When a child holds a driven toy wheel, something must slip before the gears suffer. Design that element. It should carry 45 N·mm all day, slip at about 80, click round as often as it is asked, and work the same in both directions.

It is driven by a flat bar on the gear's output, 2.4 mm wide, 17.9 mm long and 3 mm high, centred on the axis. It drives the wheel's dome, which surrounds it with twelve round scallops of 1.8 mm radius. These bottom 11.4 mm from the axis, with lands between them at 11.0 mm. The bar's underside is the datum. There is a rim 0.3 mm below it and the dome's roof 4.8 mm above it. Grease cannot be relied on here. We need 100,000 pieces a year.

The element must be spring and pawl in one, so I make it a thin ring with two opposite lobes that sit in the scallops. To slip, each lobe moves in by 0.44 mm and the ring goes oval.

Acetal bears repeated bending and runs dry. With a mean radius of 9.7 mm, a wall of 0.9 and a height of 4.2, a plain ring would push back with about 4.5 N at the crest (E = 2,700 MPa). But each solid lobe, with its rounded corners, keeps some 22° of the ring from bending, just where a plain one bends most. That raises the push to about 8 N, and the bending stress in the wall beside the lobes is about 35 MPa. Sharp corners between lobe and wall could double that stress locally, close to acetal's yield, and crack the ring after many clicks. So I round them to 0.3 mm, inside and out, which keeps the peak to about 1.3 times, or 46 MPa. The slip torque also depends on friction, so 80 N·mm is an estimate to be tested. The same test must show how many clicks the ring lasts, as acetal tires well below its yield.

The bar must turn the ring without stiffening it. Its ends therefore slide between two pairs of small inner teeth, a quarter turn from the lobes, where the ring grows outward as the lobes go in. The bar has up to 0.1 mm of play a side. The gate lies behind one pair, where the ring bends less than at the lobes and touches nothing. The lobes' upper ends are tapered to enter the dome, but only outside the rounded corners, which run the full height.

The part in CadQuery (millimetres):

```python
"""Clutch ring. Runs dry, free to go oval, so its two lobes jump the dome's scallops at about 80 N mm."""

import math
import cadquery as cq


def sin(degrees):
    return math.sin(math.radians(degrees))


def cos(degrees):
    return math.cos(math.radians(degrees))


def tan(degrees):
    return math.tan(math.radians(degrees))


LOBE_AT = 9.7
LOBE_R = 1.7
LOBE_ROUND = 0.3  # where the lobes meet the wall, which bends most there
CLUTCH_BAR = 2.4
RING_H = 4.2
RING_T = 0.9


def pin(d, root, tip, at=(0, 0), draft=0.6):
    """A boss or a core pin, d across at its tip and wider toward its root."""
    height = abs(tip - root)
    base = cq.Plane(origin=(*at, root), xDir=(cos(40), sin(40), 0), normal=(0, 0, tip - root))
    cone = cq.Solid.makeCone(d / 2 + height * tan(draft), d / 2, height)
    return cq.Workplane(obj=cone.moved(cq.Location(base)))


def block(x0, x1, y0, y1, root, tip, draft=0.75):
    """A drafted rib, at its given size at the tip and wider toward its root."""
    grow = abs(tip - root) * tan(draft)
    return (
        cq.Workplane("XY", origin=((x0 + x1) / 2, (y0 + y1) / 2, root))
        .rect(abs(x1 - x0) + 2 * grow, abs(y1 - y0) + 2 * grow)
        .workplane(offset=tip - root)
        .rect(abs(x1 - x0), abs(y1 - y0))
        .loft(ruled=True)
    )


lobes = [(LOBE_AT, 0), (-LOBE_AT, 0)]

# cut away to taper the lobes' upper ends, outside their rounded corners
lead_in = pin(2 * LOBE_AT + 5, 3, RING_H + 0.1).cut(pin(2 * LOBE_AT + 1.6, 2.9, RING_H + 0.2))
for at in lobes:
    lead_in = lead_in.cut(pin(2, 2.9, RING_H + 0.2, at, 31))

gap = CLUTCH_BAR / 2 + 0.1
ring = pin(2 * LOBE_AT + RING_T, 0, RING_H).cut(pin(2 * LOBE_AT - RING_T, RING_H + 0.1, -0.1))
for at in lobes:
    ring = ring.union(pin(2 * LOBE_R - 0.02, 0, RING_H, at))

ring = (
    ring.edges()
    .filter(lambda e: 1.4 < abs(e.positionAt(0.5).y) < 2 and 1 < e.positionAt(0.5).z < 3)  # between lobes and wall, inside and out
    .fillet(LOBE_ROUND)
    .cut(lead_in)
)

for way in (1, -1):
    for side in (1, -1):
        ring = ring.union(
            block(way * gap, way * (gap + 1), side * (LOBE_AT - 2.2), side * (LOBE_AT - 0.2), 0, RING_H, 0.6)
        )

result = ring
```
